- Holds two batteries down and together in the rear box of a slope mower.
- Datum: the box floor, on the machine's centre line.
- Batteries: side by side, 350 mm wide together, 125 mm high, 7 kg each. Their terminals stand on top, more than 70 mm behind the line of the fixing bolts.
- Pads of firm closed-cell EPDM sponge, 12 mm thick, 30 mm wide and 100 mm long, go between strap and batteries, one on top of each battery and one at each outer side. Each should be squeezed by 4 mm.
- Fixing: two M8 bolts through the floor, 200 mm each side of the centre line, into a frame tube 40 mm wide.
- Load: 97 N sideways from both batteries on a 45° bank, plus bumps.
- It must come off with hand tools to change a battery. 400 a year.

One bridge over both batteries needs only the two bolts, and they pass into the frame tube, so the thin floor carries none of the pull.

- The pads want an 8 mm gap. That puts the inner faces 366 mm apart and the roof's underside 133 mm above the floor.
- The strap is 40 mm wide, the same as the tube below, and 48 mm over the roof's lips. It covers the 30 mm pads and stays well clear of the terminals.
- The feet turn outward and carry 9 mm holes, 15 mm outside the legs, which leaves room for a spanner.

It is 2 mm DC01, laser-cut flat and folded six times with a 2 mm inside radius. The roof's two lips are folded first, and a 40 mm die then fits between them for the corners.

A flat roof is too soft. Squeezed by a third, firm sponge presses with about 0.05 N/mm², which is 150 N on each top pad. That bows a flat 2 mm roof up by more than 8 mm, so roof and sponge settle with the top pads squeezed by only about 1.3 mm instead of 4. So both long edges of the roof turn up into lips, 15 mm high overall, which end 3 mm short of the corner bends. Their bends start at the edges of the 40 mm strip, which therefore needs no notches. The lips make the roof nearly 100 times as stiff, and the bow stays under 0.5 mm. Over the pads it is about 0.3 mm, which leaves them squeezed by 3.7 mm. Leads pass little more than 10 mm above the lips, so the lips' edges are deburred.

The legs are weak too. One leg alone, bent from its foot by 97 N at 61 mm, would see about 220 MPa, near the yield of this sheet. The roof passes part of that to the other leg and the floor's friction helps, but it needs a shake test.

CAD program (CadQuery, mm):

```python
"""Battery strap. Presses both batteries on the floor, z = 0, through four sponge pads."""

import cadquery as cq

SIDES = (-1, 1)  # left, right; each size named ..._Y is measured outward from the middle
TUBE = 40
SHEET = 2
STRAP_BOLT_Y = 200
BATTERY, BATTERY_Y = (166, 175, 125), 87.5  # 12 V 24 Ah block
PAD_T = 12
PAD_SQUEEZE = 4
STRAP_H = BATTERY[2] + PAD_T - PAD_SQUEEZE + SHEET
LIP_H, LIP_GAP = 15, 3  # upturned lips keep the roof from bowing; they end short of the corner bends

leg, top, toe, t = BATTERY_Y + BATTERY[1] / 2 + PAD_T - PAD_SQUEEZE + SHEET, STRAP_H, STRAP_BOLT_Y + 15, SHEET
lip, lip_end, under = TUBE / 2 + 2 * t, leg - 2 * t - LIP_GAP, top - t  # the lips' bends start at the strip's edges

strip = (
    cq.Workplane("YZ")
    .polyline([
        (toe, 0), (toe, t), (leg, t), (leg, top), (-leg, top), (-leg, t), (-toe, t), (-toe, 0),
        (t - leg, 0), (t - leg, under), (leg - t, under), (leg - t, 0),
    ])
    .close()
    .extrude(TUBE / 2, both=True)
    .edges("|X and (not (<Z or >Z or <Y or >Y))").fillet(t)
    .edges("|X and (<Z or >Z) and (not (<Y or >Y))").fillet(2 * t)
)

roof = (
    cq.Workplane("XY", origin=(0, 0, under))
    .box(2 * lip, 2 * lip_end, LIP_H, centered=(True, True, False))
    .edges("|Y and <Z").fillet(2 * t)
    .faces(">Z or <Y or >Y").shell(-t)
)

bolt_holes = (
    cq.Workplane("XY")
    .pushPoints([(0, s * STRAP_BOLT_Y) for s in SIDES])
    .circle(9 / 2)
    .extrude(t)
)

result = strip.union(roof).cut(bolt_holes)
```
